The middle battery of a camera drone lies on a flat aluminium deck and needs a bed that stops it sliding and keeps it off the hardware.

Measured from the deck's centre, y fore and aft:
- Battery: 50 × 130 mm, centred. It presses with 17 N of weight and up to 200 N from its straps.
- Deck windows for leads, to be kept open: 21 × 16 mm at the centre and 28 × 24 mm at y = 46 mm, width first.
- Nuts, 7 mm across flats and 2 mm high, at x = ±30.5, y = ±30 mm.
- Beds for the neighbouring batteries begin at x = ±32 mm.
- Rain, and batteries changed several times a day. 500 a year.

The bed must grip, give slightly and still stand above the nuts. I choose firm EVA foam, 5 mm thick, with an adhesive back. The battery covers about 5,090 mm² of foam once the windows and the leads' channel are taken out, so 217 N presses at 43 kPa. This foam needs 150 kPa to lose a quarter of its thickness. Even at half thickness it stands 2.5 mm high, above the 2 mm nuts.

A steel-rule die cuts the outline, windows and channel in one stroke and costs little. The pad is 58 × 146 mm, 4 mm beyond the battery at each side and 8 mm at each end. It keeps 3 mm from the next beds. The windows match those of the deck. The battery covers both, though, and windows alone would leave the leads no way out from under it. So a channel 12 mm wide runs along the pad's middle, from the centre window through the other one to the pad's end at y = 73 mm. At 43 kPa the foam stays at least 4.6 mm high, so leads up to 4.5 mm thick lie free. Four notches of 8.6 mm diameter bite into the long edges and clear the nuts' 8.1 mm corners.

The part in CadQuery (millimetres):

```python
"""Centre pad."""

import cadquery as cq

WINDOW_R = 3
CENTRE_WINDOWS = ((0, 21, 16), (46, 28, 24))  # y, width, length
LEAD_CHANNEL_W = 12  # lets the leads out from under the battery
PAD_W = 58
PAD_L = 146
PAD_T = 5  # firm EVA, 150 kPa at a quarter's squeeze; at half its thickness it still stands above the nuts in its notches
PAD_PITCH = 61
PAD_CORNER_R = 1
NUT_NOTCH_D = 8.6
LOOP_OUTER_X = 95
LOOP_SPAN = 60
LOOP_XS = (-LOOP_OUTER_X, -PAD_PITCH / 2, PAD_PITCH / 2, LOOP_OUTER_X)
LOOP_FEET = [(x, side * LOOP_SPAN / 2) for x in LOOP_XS for side in (-1, 1)]

pad = (
    cq.Workplane("XY")
    .box(PAD_W, PAD_L, PAD_T, centered=(True, True, False))
    .edges("|Z")
    .fillet(PAD_CORNER_R)
)
for y, width, length in CENTRE_WINDOWS:
    window = (
        cq.Workplane("XY", origin=(0, y, 0))
        .box(width, length, PAD_T, centered=(True, True, False))
        .edges("|Z")
        .fillet(WINDOW_R)
    )
    pad = pad.cut(window)

# Lead channel, from the centre window out through the pad's end
pad = pad.cut(
    cq.Workplane("XY").box(LEAD_CHANNEL_W, PAD_L, PAD_T, centered=(True, False, False))
)
pad = pad.cut(
    cq.Workplane("XY").pushPoints(LOOP_FEET).circle(NUT_NOTCH_D / 2).extrude(PAD_T)
)

result = pad
```
